A shelf-carrying robot lifts its load on a flat, painted aluminium disc, 785 mm across. The shelf must rest on something that grips, spares the paint and can be renewed by the warehouse's own staff.

Needed is one segment of a ring of twelve equal ones:
- The ring lies between radius 280 and the disc's edge, and its top is 5 mm above the disc.
- It alone carries the shelf: 9.8 kN evenly, or the same through only four segments when the shelf stands on narrow bearers.
- The shelf must not slip at 1.5 m/s².
- Oil, dust and floor cleaner get on it.

With twelve on each robot, that makes 24,000 a year.

Grip and easy renewal point to flat rubber, glued on. Nitrile resists the oil, and 5 mm sheet gives the height directly, so a steel-rule die cuts the whole part in one stroke.

The segment runs from radius 288 to 390, which keeps its outer edge 2.5 mm inside the disc's, where it can't be peeled off in passing. It is about 190 mm wide at the outside: small enough to scrape off and replace singly when one is torn.

Its sides are set in by 5 mm from the sector lines and run parallel to them, so neighbours leave an even 10 mm seam.

The area is about 17,000 mm². Over the whole of four segments the load presses with 9,810 / 68,000 = 0.14 MPa. Narrow bearers touch only a strip of each: if they are 30 mm wide, that is 4 × 30 × 102 = 12,240 mm² and 0.8 MPa, which solid rubber still bears. Holding the shelf at 1.5 m/s² needs a friction of about 0.15. Clean, dry nitrile gives several times that, but a film of oil or floor cleaner can take smooth rubber below it. So the grip on soiled pads is still open: a loaded shelf must be braked on oiled and on wet pads before the robot is released for 1.5 m/s², and staff must wipe soiled pads clean.

The part in CadQuery (millimetres):

```python
"""Outer pad."""

import math
import cadquery as cq

TOP_Z = 275
DISC_Z = 270
OUTER_PAD = (288, 390, 12, 10, TOP_Z - DISC_Z)


def polar(radius, angle, about=(0, 0)):
    return about[0] + radius * math.cos(math.radians(angle)), about[1] + radius * math.sin(math.radians(angle))


def pad(inner, outer, count, seam, thick):
    half = 180 / count
    apex = (seam / 2 / math.sin(math.radians(half)), 0)
    ring = cq.Workplane("XY").circle(outer).circle(inner).extrude(thick)
    return (
        cq.Workplane("XY")
        .polyline([apex, polar(2 * outer, -half, apex), polar(2 * outer, half, apex)])
        .close()
        .extrude(thick)
        .intersect(ring)
    )


result = pad(*OUTER_PAD)
```
